The deck closes a cabinet frame of 880 x 470 mm and carries a robot slide and an operator box. 60 a year.

Datum: the frame's centre, x along, in mm.
- Frame: 40 wide all round, slots for M8 nuts on its centre lines; M8 threads at (380 and 420, ±215).
- Slide bed, 200 wide: M8 screws from above at x −150, 20, 220, 375, y ±54.
- Box posts, threaded M8, stand at (−420 and −265, ±215); side rails with slot nuts at (−342.5, ±215).
- Cables: sleeves for 50 holes at x −335, y −165, 0, 135.
- Drag chain: M5 at (−297, −177 and −153). Control bracket: M5 at x −402, y −100, 5, 108. Earth: M4 at (−335, −75).

The robot tips the bed sideways with up to 305 N m, and its tool is a metre out, so tilt matters more than strength.

Tilt sets the thickness. Taking a strip as long as the 570 mm bed, across 430 mm between the rails and without the bed's own stiffness, a 20 mm aluminium plate turns by 305,000·430/(12·70,000·380,000) = 0.0004 rad. That is 0.4 mm at the tool. At 12 mm it would be 4.6 times as much.

So the deck is one 6061-T6 plate of 880 x 470 x 20 mm, sawn and then milled. The 20 mm also carry the bed's M8 threads right through, without inserts.

Twelve screws hold it to the frame from above, in counterbores 11 mm deep that leave 9 mm under the heads. The box's posts and side rails are screwed on from below, and those six heads must be sunk too, since the plate lies flat on the frame. Posts and side rails therefore go on before the deck is laid on the frame. The three cable ways are milled through at 50 mm, and the small threads are cut in a jig.

The part in CadQuery (millimetres):

```python
"""Deck."""

import cadquery as cq

PITCH = {3: 0.5, 4: 0.7, 5: 0.8, 6: 1, 8: 1.25, 10: 1.5, 12: 1, 16: 2, 22: 1, 24: 1, 40: 1.5}
CLEAR = {3: 3.4, 4: 4.5, 5: 5.5, 6: 6.6, 8: 9, 10: 11}
CBORE = {3: 6.5, 4: 8, 5: 10, 6: 11, 8: 15, 10: 20}
LENGTH, WIDTH = 880, 470
BAR = 40
END_X, SIDE_Y = LENGTH / 2 - BAR / 2, WIDTH / 2 - BAR / 2  # centre lines of the end and side frames
POST_X = LENGTH / 2 - BAR
DECK_T = 20
DECK_RAIL_SCREWS = [(x, y) for x in (-200, 0, 200) for y in (-SIDE_Y, SIDE_Y)] + [(-END_X, -20), (END_X, 0)]
DECK_POST_SCREWS = [(x, y) for x in (POST_X - BAR / 2, POST_X + BAR / 2) for y in (-SIDE_Y, SIDE_Y)]
DECK_SINK = 11
WAY_X, CHAIN_Y, MAINS_WAY_Y = -335, -165, 135
DECK_WAYS = [(WAY_X, y) for y in (CHAIN_Y, 0, MAINS_WAY_Y)]  # cable ways under the operator box
DECK_WAY_D = 50
BOX_L = 195
BOX_X0, BOX_X1 = -END_X, -END_X + BOX_L - BAR
BOX_X = (BOX_X0 + BOX_X1) / 2
BOX_POSTS = [(x, y) for x in (BOX_X0, BOX_X1) for y in (-SIDE_Y, SIDE_Y)]
BOX_SIDE_SCREWS = [(BOX_X, -SIDE_Y), (BOX_X, SIDE_Y)]
INSET_T = 1.5
INSET_DEEP = 7.6
CARRIER_SCREW = 20
PANEL_X = BOX_X0 - INSET_DEEP / 2
CARRIER_SCREWS = [(PANEL_X + INSET_T + CARRIER_SCREW, y) for y in (-100, 5, 108)]
DECK_EARTH = (-335, -75)
EARTH_THREAD = 10
BED_SCREWS = [(x, y) for x in (-150, 20, 220, 375) for y in (-54, 54)]
CHAIN_FIXED_X = -309
CHAIN_FIXED_SCREWS = [(CHAIN_FIXED_X + 12, CHAIN_Y + y) for y in (-12, 12)]


def tap_drill(m):
    return round((m - PITCH[m]) * 10 + 0.01) / 10


def drill_depth(m, thread):
    return thread + 2 * PITCH[m] + 0.5


def tapped(body, points, m, thread):
    """Blind tapped holes, each from its point on the deck's top down."""
    core, deep = tap_drill(m), drill_depth(m, thread)
    tool = (
        cq.Workplane("XZ")
        .polyline([
            (0, 0),
            (m / 2, 0),
            (m / 2, -thread),
            (core / 2, -thread),
            (core / 2, -deep),
            (0, -deep - 0.3 * core),
        ])
        .close()
        .revolve(360, (0, 0), (0, 1))
    )
    for x, y in points:
        body = body.cut(tool.translate((x, y, DECK_T)))
    return body


DECK_UNDER_SCREWS = BOX_POSTS + BOX_SIDE_SCREWS

deck = (
    cq.Workplane("XY")
    .box(LENGTH, WIDTH, DECK_T, centered=(True, True, False))
    .faces(">Z").workplane(origin=(0, 0, DECK_T))
    .pushPoints(DECK_RAIL_SCREWS + DECK_POST_SCREWS)
    .cboreHole(CLEAR[8], CBORE[8], DECK_SINK)
    .faces("<Z").workplane(origin=(0, 0, 0))
    .pushPoints(DECK_UNDER_SCREWS)
    .cboreHole(CLEAR[8], CBORE[8], DECK_SINK)
    .faces(">Z").workplane(origin=(0, 0, DECK_T))
    .pushPoints(BED_SCREWS).hole(8)
    .pushPoints(CHAIN_FIXED_SCREWS).hole(5)
    .pushPoints(DECK_WAYS).hole(DECK_WAY_D)
)
deck = tapped(deck, CARRIER_SCREWS, 5, 11)
deck = tapped(deck, [DECK_EARTH], 4, EARTH_THREAD)

result = deck
```
